Behind the bumper of a floor robot sit two levers, on mirrored seats left and right. Each pushes the bumper out and reports a touch.

Datum for the right one: its pivot, x outward, y forward, mm. The pivot is a 5.0 post, with 5.6 between its shoulder and the washer above. The bumper's inner wall is an arc of radius 173 about (−39, −143); meet it near (39, 11). It moves back by 4.7 and sideways by 1.6.

A coil spring, 5 in diameter, pushes forward at x 17 with its end at y 1, with at most 8 N. A light beam crosses a 4.6 wide slot at (32, −8.5); the slot runs along y. The beam must be clear at rest and broken within 2 of bumper travel.

It works dry, in dust, at every touch of furniture. 600,000 a year.

Mirrored seats would mean two tools, so the lever is flat and the same on both faces, and is turned over for the left side. It is 5.2 mm thick, which leaves 0.4 mm under the washer.

Acetal slides dry on the post, with 0.25 mm of play in the bore, and on the bumper, which it meets with a round tip 6 mm across. A 5.4 mm wide pocket holds the spring.

The wall pushes square to its arc, 30 mm from the pivot, so the spring's 8 N gives 8 × 17 / 30 = 4.5 N at the tip. The arm, 3.4 mm wide, sees 4.5 × 17 = 76 N mm at the spring, or 7.6 MPa, low enough for a load that never lets go.

The flag ends 1.4 mm short of the beam and breaks it after about 1.5 mm of bumper travel. It stands 0.7 mm to one side of the slot's middle, because its end swings about 1.2 mm across over the full travel.

The part in build123d (millimetres):

```python
"""Bump lever. About its pivot; it is turned over for the left side."""

import math
from build123d import *

DRAFT = 1
PLAY = 0.25
SMALL_BOSS = 5
BUMP_PIVOT = (39, 143)
BUMP_TIP = (169.95, 27)
BUMP_TIP_D = 6
BUMP_SPRING_X, BUMP_SPRING_Y, BUMP_SWITCH, FLAG_GAP = 56, (133, 144), (71, 134.5), 1.4  # the gap is from flag to beam


def polar(r, bearing):
    return r * math.sin(math.radians(bearing)), r * math.cos(math.radians(bearing))


def heading(a, b):
    return math.degrees(math.atan2(b[1] - a[1], b[0] - a[0]))


def outline(*corners, r=0):
    with BuildSketch(mode=Mode.PRIVATE) as s:
        Polygon(*corners, align=None)
        if r:
            fillet(s.vertices(), r)
    return s.sketch


def rect(x0, x1, y0, y1, r=0):
    return outline((x0, y0), (x1, y0), (x1, y1), (x0, y1), r=r)


def discs(d, places=((0, 0),)):
    with BuildSketch(mode=Mode.PRIVATE) as s:
        with Locations(*[tuple(p[:2]) for p in places]):
            Circle(d / 2)
    return s.sketch


def bar(a, b, ra, rb=None):
    """Two circles and the tangents between them."""
    rb = rb or ra
    way, lean = math.radians(heading(a, b)), math.acos((ra - rb) / math.dist(a, b))
    at = lambda c, r, turn: (c[0] + r * math.cos(way + turn), c[1] + r * math.sin(way + turn))
    with BuildSketch(mode=Mode.PRIVATE) as s:
        with BuildLine():
            ThreePointArc(at(a, ra, lean), at(a, ra, math.pi), at(a, ra, -lean))
            Line(at(a, ra, -lean), at(b, rb, -lean))
            ThreePointArc(at(b, rb, -lean), at(b, rb, 0), at(b, rb, lean))
            Line(at(b, rb, lean), at(a, ra, lean))
        make_face()
    return s.sketch


def pad(sketch, z0, z1, draft=DRAFT, on=Plane.XY, mode=Mode.ADD):
    """Extrudes the sketch from z0 to z1; it narrows on the way by the draft."""
    solids = []
    for face in sketch.faces():
        solid = Solid.extrude(face.moved(Pos(0, 0, z0)), (0, 0, z1 - z0))
        if draft:
            walls = [f for f in solid.faces() if abs(f.normal_at().Z) < 0.5]
            solid = solid.draft(walls, Plane((0, 0, z0), z_dir=(0, 0, z1 - z0)), draft)
        solids.append(solid.moved(on.location))
    add(solids, mode=mode)


def pocket(sketch, z0, z1, draft=DRAFT, on=Plane.XY):
    pad(sketch, z0, z1, draft, on, Mode.SUBTRACT)


def holes(d, places, z0, z1, on=Plane.XY):
    pocket(discs(d, places), z0, z1, 0, on)


near = lambda x, y: (x - BUMP_PIVOT[0], y - BUMP_PIVOT[1])
tip, (sx, sy), flag = near(*polar(*BUMP_TIP)), near(BUMP_SPRING_X, BUMP_SPRING_Y[1]), near(BUMP_SWITCH[0] + 0.7, BUMP_SWITCH[1] + FLAG_GAP)
plan = bar((0, 0), tip, 1.7) + discs(9) + discs(BUMP_TIP_D, [tip]) + rect(flag[0] - 0.7, flag[0] + 0.7, flag[1], 6.5)
plan += rect(sx - 4, sx + 4, sy - 1.5, sy + 1.8) - rect(sx - 2.7, sx + 2.7, sy - 2, sy)
with BuildPart() as lever:
    pad(plan, 0, 2.6, 0)
    pad(plan, 0, -2.6, 0)
    holes(SMALL_BOSS + PLAY, [(0, 0)], -3, 3)
    holes(2.6, [tip], -3, 3)

result = lever.part
```
